A spring reel for a camera cable and a sensor junction box ride on a gantry's carriage. One piece should hold both; 40 a year.

Measure x to the right of the mast's centre and z up from the beam's centre. The carriage's upright plate is 12 mm thick, and its flat rear face is the mounting plane. It has four M6 threads at x = 64 and 100, z = 166 and 204. Screw heads on a plate below come up to z = 149.

The reel, 170 mm across and about 1 kg, has its axle at x = 222, z = 244. The axle has an M20 thread and a nut; the drum's middle runs 44 mm in front of the mounting plane. The junction box goes on the rear side, with M4 screws at x = 81, z = 233 and 337.

A hard stop adds about 10 N sideways. Expect damp air.

Everything sits on one plane, so a flat plate does it, laser cut from 8 mm 6061-T6 with no bends. The thickness gives the junction box's M4 screws a full thread and the reel's nut a stiff seat.

A post 64 mm wide rises from the four M6 screws and carries the junction box. It starts at z = 152, 3 mm above the screw heads below. From it an arm reaches out to the axle, which goes through a 20.5 mm hole in a tab 48 mm wide.

The arm's lower bar is 21 mm high. The reel's 10 N acts 108 mm from the post, which makes 1.1 N m, and over 8 × 21² / 6 = 588 mm³ that is about 2 MPa even if the bar works alone. A 10 mm bar runs above it round a window, and the plate ends in a round nose beyond the reel's axle. It is drilled and tapped in a jig, then anodised.

CAD program (FreeCAD, mm):

```python
"""Reel bracket."""

import FreeCAD as App
import Part
from FreeCAD import Vector

BACK = Vector(0, 1, 0)
CLEAR = {3: 3.4, 4: 4.5, 5: 5.5, 6: 6.6, 8: 9}
REEL_AT = (222, 244)
REEL_BRACKET_T, REEL_BRACKET_SCREWS = 8, [(x, z) for x in (64, 100) for z in (166, 204)]
BOW_X, BOW_Z, BOW_BAR = 281, (299, 353), 10
JUNCTION_AT, JUNCTION_SCREWS = (81, 285), (-52, 52)


def drill(diameter, depth, mouths):
    return [Part.makeCylinder(diameter / 2, depth, Vector(*mouth), BACK) for mouth in mouths]


def make_reel_bracket():
    (x, z), (low, top) = REEL_AT, BOW_Z
    left, right, foot, bow = 50, 114, 152, (top - low) / 2

    points = [(BOW_X - bow, top), (left, top), (left, foot), (right, foot), (right, low - 14), (x - 45, low - 14),
              (x - 24, z - 24), (x + 24, z - 24), (x + 24, low), (BOW_X - bow, low)]
    sides = Part.makePolygon([Vector(u, 0, v) for u, v in points])
    end = Part.Arc(Vector(BOW_X - bow, 0, low), Vector(BOW_X, 0, low + bow), Vector(BOW_X - bow, 0, top))
    plate = Part.Face(Part.Wire(sides.Edges + [end.toShape()])).extrude(BACK * REEL_BRACKET_T)

    points = [(right, low + 7), (x - 30, low + 7), (x + 14, top - BOW_BAR - 14), (x + 14, top - BOW_BAR), (right, top - BOW_BAR)]
    window = Part.Face(Part.makePolygon([Vector(u, 0, v) for u, v in points + points[:1]])).extrude(BACK * REEL_BRACKET_T)
    window = window.makeFillet(5, [e for e in window.Edges if e.BoundBox.YLength > REEL_BRACKET_T / 2])

    holes = drill(20.5, REEL_BRACKET_T, [(x, 0, z)])
    holes += drill(CLEAR[6], REEL_BRACKET_T, [(u, 0, v) for u, v in REEL_BRACKET_SCREWS])
    holes += drill(4, REEL_BRACKET_T, [(JUNCTION_AT[0], 0, JUNCTION_AT[1] + v) for v in JUNCTION_SCREWS])
    return plate.cut([window] + holes)


result = make_reel_bracket()
Part.show(result)
```
